- Shields the lever of a hand-held fuel nozzle from knocks and carries the rack that props it open.
- Datum: centre of the inlet face, z up the grip, x toward the fingers.
- Fixed by 5 mm rivets through two body lugs: 24.6 mm wide at x 37.5, z 19, and 23.4 mm wide at x 70, z 184.
- The lever turns about x 104, z 195, is 15.4 mm wide there and needs sideways guidance near z 152. At rest its tail must stop at x 116, z 36.
- Rack: back on the plane x 129.7, z 81 to 129, 13 mm wide, with 4 mm rivets at z 88 and 122. The prop pushes on it with up to 80 N.
- Above about z 155 a soft cover stretches over the sides; unstretched, its walls are 30 mm apart at x 61 and 26 mm at x 130.
- Outdoors, diesel, -20 to 50 °C. 20,000 a year.

A bow that joins two lugs round a moving lever suits one moulding in PA6-GF30: stiff, rustproof and proof against diesel. It is a channel with 2.8 mm walls, open toward the grip, so a single slide forms the inside. The sides open 1° that way as draft.

At the lugs this leaves about 0.3 mm a side. The floor is flat behind the rack and has two 4.2 mm holes for its rivets. The rivet holes at the lugs are 5.2 mm.

A thin shelf from the floor ends at x 116 and catches the lever's tail. Two ribs near z 152 leave the lever 0.6 mm a side, which guides it without rubbing along its length. Toward the front the outside steps in 0.6 mm a side, and is 28.4 mm wide at the rivet, to pass under the cover.

CAD program (CadQuery, mm):

```python
"""Guard."""

from math import radians, tan
import cadquery as cq

PIVOT_X = 104
GUARD_RIVETS = [(37.5, 19), (70, 184)]
SIDE_DRAFT = 1
FLOOR_X, FRONT_FLOOR_X, FLOOR_END, GUARD_HALF, GUARD_WALL = 132.5, 127.5, 30.5, 13.7, 2.8
LEVER_HALF = 7.7
TAIL_Z = 34.5
TAIL_X = 116
GUARD_RIVET_D = 5
RACK_RIVET_D = 4
RIVET_PLAY = 0.2
RACK_RIVETS = (88, 122)


def outline(*corners):
    """A polygon in the middle plane; a corner's third number is its radius."""
    wire = cq.Wire.makePolygon([cq.Vector(c[0], 0, c[1]) for c in corners], close=True)
    for corner in corners:
        if len(corner) == 3:
            x, z, radius = corner
            point = cq.Vector(x, 0, z)
            vertex = min(wire.Vertices(), key=lambda v: (v.Center() - point).Length)
            wire = wire.fillet2D(radius, [vertex])
    return wire


def slab(half, *corners):
    """A side outline, extruded to both sides of the middle plane."""
    return (
        cq.Workplane("XZ")
        .add(outline(*corners))
        .toPending()
        .extrude(2 * half)
        .translate((0, half, 0))
    )


def drafted(wire, length, taper):
    """A side outline, extruded toward -y with drafted edges."""
    end = wire.offset2D(-length * tan(radians(taper)), "intersection")[0]
    end = end.moved(cq.Location(cq.Vector(0, -length, 0)))
    return cq.Workplane(obj=cq.Solid.makeLoft([wire, end]))


def half_at(x, half, at):
    """The half width at x of a moulding that is half wide at `at` and opens toward the grip."""
    return half + (at - x) * tan(radians(SIDE_DRAFT))


def wedge(half, at):
    points = [(x, side * half_at(x, half, at)) for x, side in ((0, -1), (150, -1), (150, 1), (0, 1))]
    return cq.Workplane("XY").polyline(points).close().extrude(250)


def guard_channel():  # the room between the walls
    floor, front = FLOOR_X - GUARD_WALL, FRONT_FLOOR_X - GUARD_WALL
    room = slab(
        20, (0, 0), (140, 0), (140, FLOOR_END - 0.2), (floor, FLOOR_END), (floor, TAIL_Z + 0.5, 0.7), (TAIL_X, TAIL_Z + 0.75),
        (TAIL_X, TAIL_Z + 2.25), (floor, TAIL_Z + 2.5, 0.7), (floor, 145.5, 17), (front, 161.5, 23), (front, 240), (0, 240),
    ).intersect(wedge(GUARD_HALF - GUARD_WALL, FLOOR_X))
    room = (
        room.faces("<Y or >Y")
        .edges()
        .filter(lambda e: e.Center().x > TAIL_X and e.Center().z > TAIL_Z + 10)
        .fillet(1)
    )
    ribs = slab(20, (88, 151.3), (135, 150.8), (135, 153.2), (88, 152.7)).cut(wedge(LEVER_HALF + 0.6, PIVOT_X))
    rack_rivets = (
        cq.Workplane("YZ", origin=(FLOOR_X - 5, 0, 0))
        .pushPoints([(0, z) for z in RACK_RIVETS])
        .circle((RACK_RIVET_D + RIVET_PLAY) / 2)
        .extrude(6)
    )
    return room.cut(ribs).union(rack_rivets)


side = outline(
    (33, 5), (FLOOR_X, 19, 8), (FLOOR_X, 146, 20), (FRONT_FLOOR_X, 162, 20),
    (FRONT_FLOOR_X, 204), (122, 207), (104, 228, 8), (86, 228, 8), (68, 204, 20), (62, 184, 20), (62, 156, 4),
    (56, 148), (113.3, 133.5, 15), (113.3, 30, 18), (30.5, 41, 4), (30.5, 12), (33, 11),
)
guard = drafted(side, 18, 1).mirror("XZ", union=True).intersect(wedge(GUARD_HALF, FLOOR_X))
guard = (
    guard.faces("<Y or >Y")
    .edges()
    .filter(lambda e: e.Center().x > 126 or e.Center().z < 15 and e.Length() > 50)
    .fillet(2.5)
)

# the front steps in, to pass under the cover
step = outline((40, 138), (91, 138), (140, 174.5), (140, 240), (40, 240))
step = step.moved(cq.Location(cq.Vector(0, 1 - GUARD_HALF, 0)))
front_step = drafted(step, 3, -50).mirror("XZ", union=True).cut(wedge(GUARD_HALF - 0.6, FLOOR_X))

guard_rivets = (
    cq.Workplane("XZ", origin=(0, 20, 0))
    .pushPoints(GUARD_RIVETS)
    .circle((GUARD_RIVET_D + RIVET_PLAY) / 2)
    .extrude(40)
)

result = guard.cut(front_step).cut(guard_channel()).cut(guard_rivets)
```
